We need 400 crank shafts a year for a laboratory shaker; each takes the belt's drive and, with two idler cranks, carries a table round a 19.05 mm circle at up to 400 rpm for days. Heights are from the top of the upper main bearing: two main bearings of 20 mm bore lie at 0 to −14 and −28 to −42 mm, a lip seal for 26 mm at +2 to +9, and the table's bearing, 20 mm bore, at +27 to +41, 9.525 mm off the axis, its centre in a zone 0.02 mm in diameter; the housing ends at +9, the table's boss starts at +23, and a pulley of 16 mm bore with a 5 mm keyway sits at −56 to −78, its balance weight opposite the keyway. The table pulls with 19.4 kg × 16.7 m/s² = 324 N, the weight with 240 N at −88 mm; the table must lift off by hand, and the upper end meets damp air at 80 °C.

Two parallel axes in one piece suit turning on two pairs of centres. The pin's axis passes 1.5 mm outside the 16 mm end, and the main axis meets the very edge of the pin's end, so a 46 mm disc stays on each end to hold the centres and is cut off after grinding. The shaft is C45, ground where the bearings sit and the seal runs, and zinc plated elsewhere against the damp. The ground faces are masked and greased instead, as even 5 µm of zinc would add 10 µm to a diameter and tighten the pin in its ring.

A 46 mm disc, 10 mm thick, joins the axes and keeps 2 mm of air to the housing and to the table's boss. Under it, a 26 mm collar is the seal's track and the upper bearing's stop; a circlip groove holds the lower bearing.

The journals are 20.01 mm, a press fit. The pin is 19.99 mm, so the table lifts off by hand. The load stands still on its inner ring, so clamping is enough. The pin is 0.5 mm shorter than its bearing and the pulley's seat 1 mm shorter than the pulley, so washers under M6 end screws clamp the ring and the pulley.

The keyseat is on the pin's side, which puts the weight opposite. Where the keyseat weakens the 16 mm seat, bending gives about 240 × 27 / 309 = 21 MPa, before belt pull and notch effect.

The part in build123d (millimetres):

```python
"""Drive shaft."""

from build123d import *

UP = (0, 0, 1)
RIGHT = (1, 0, 0)
ON_FOOT = (Align.CENTER, Align.CENTER, Align.MIN)
CUT = Mode.SUBTRACT
THROW = 9.525
JOURNAL = 20
RING_W = 14
FIT = 0.01
PIN_D = JOURNAL - FIT  # h6: the load stands still on this inner ring, so it is clamped, and the table lifts off by hand
SPACER_L = 14
COLLAR_D = 26
WEB_D = 46
WEB_Z, PIN_Z = (11, 21), (27, 40.5)
STACK = 2 * RING_W + SPACER_L
SHAFT_CLIP = (19, 1.3, 1.2)
IDLER_END, SEAT_Z, SEAT_D, KEY = -46, (-77, -56), 16, (5, 16)  # key DIN 6885 5 x 5 x 16
KEY_DEPTH = 3
END_THREAD = 16


def rod(d, z, points=((0, 0, 0),), mode=Mode.ADD):
    """Upright cylinders between two heights."""
    with Locations(*[(x, y, min(z)) for x, y, _ in points]):
        Cylinder(d / 2, abs(z[1] - z[0]), align=ON_FOOT, mode=mode)


def turned(points):
    """A solid of revolution about z through (radius, z) points."""
    with BuildPart() as part:
        with BuildSketch(Plane.XZ):
            Polygon(*points, align=None)
        revolve(axis=Axis.Z)
    return part.part


def make_ring(outside, bore, t):
    return turned([(bore / 2, 0), (outside / 2, 0), (outside / 2, t), (bore / 2, t)])


def journal_outline(driven):
    """(radius, z) from the lower end of a shaft up to its web, without the circlip groove."""
    r, seat = (JOURNAL + FIT) / 2, (SEAT_D - 2 * FIT) / 2
    low = [(seat - 0.5, SEAT_Z[0]), (seat, SEAT_Z[0] + 0.5), (seat, SEAT_Z[1]), (r - 0.5, SEAT_Z[1]), (r, SEAT_Z[1] + 0.5)] if driven \
        else [(r - 0.5, IDLER_END), (r, IDLER_END + 0.5)]
    return low + [(r, 0), (COLLAR_D / 2 - 0.5, 0), (COLLAR_D / 2, 1), (COLLAR_D / 2, WEB_Z[0]), (WEB_D / 2, WEB_Z[0]), (WEB_D / 2, WEB_Z[1])]


def pin_outline():
    r = PIN_D / 2
    return [(r - 0.5, PIN_Z[1]), (r, PIN_Z[1] - 0.5), (r, PIN_Z[0]), (COLLAR_D / 2, PIN_Z[0]), (COLLAR_D / 2, WEB_Z[1])]


def end_thread(x, z, way):
    """M6, for the screw that clamps the pulley or a bearing."""
    rod(6, (z, z + way * END_THREAD), [(x, 0, 0)], CUT)
    rod(5, (z, z + way * (END_THREAD + 4)), [(x, 0, 0)], CUT)


driven = True

with BuildPart() as part:
    for x, points in ((0, journal_outline(driven)), (THROW, pin_outline())):
        with Locations((x, 0, 0)):
            add(turned([(0, points[0][1]), *points, (0, points[-1][1])]))
    with Locations((0, 0, -STACK - SHAFT_CLIP[1])):
        add(make_ring(COLLAR_D, *SHAFT_CLIP[:2]), mode=CUT)
    end_thread(THROW, PIN_Z[1], -1)
    if driven:
        with BuildSketch(Plane((SEAT_D / 2 - KEY_DEPTH, 0, sum(SEAT_Z) / 2), x_dir=UP, z_dir=RIGHT)):
            SlotOverall(KEY[1], KEY[0])
        extrude(amount=KEY_DEPTH, mode=CUT)
        end_thread(0, SEAT_Z[0], 1)

result = part.part
```
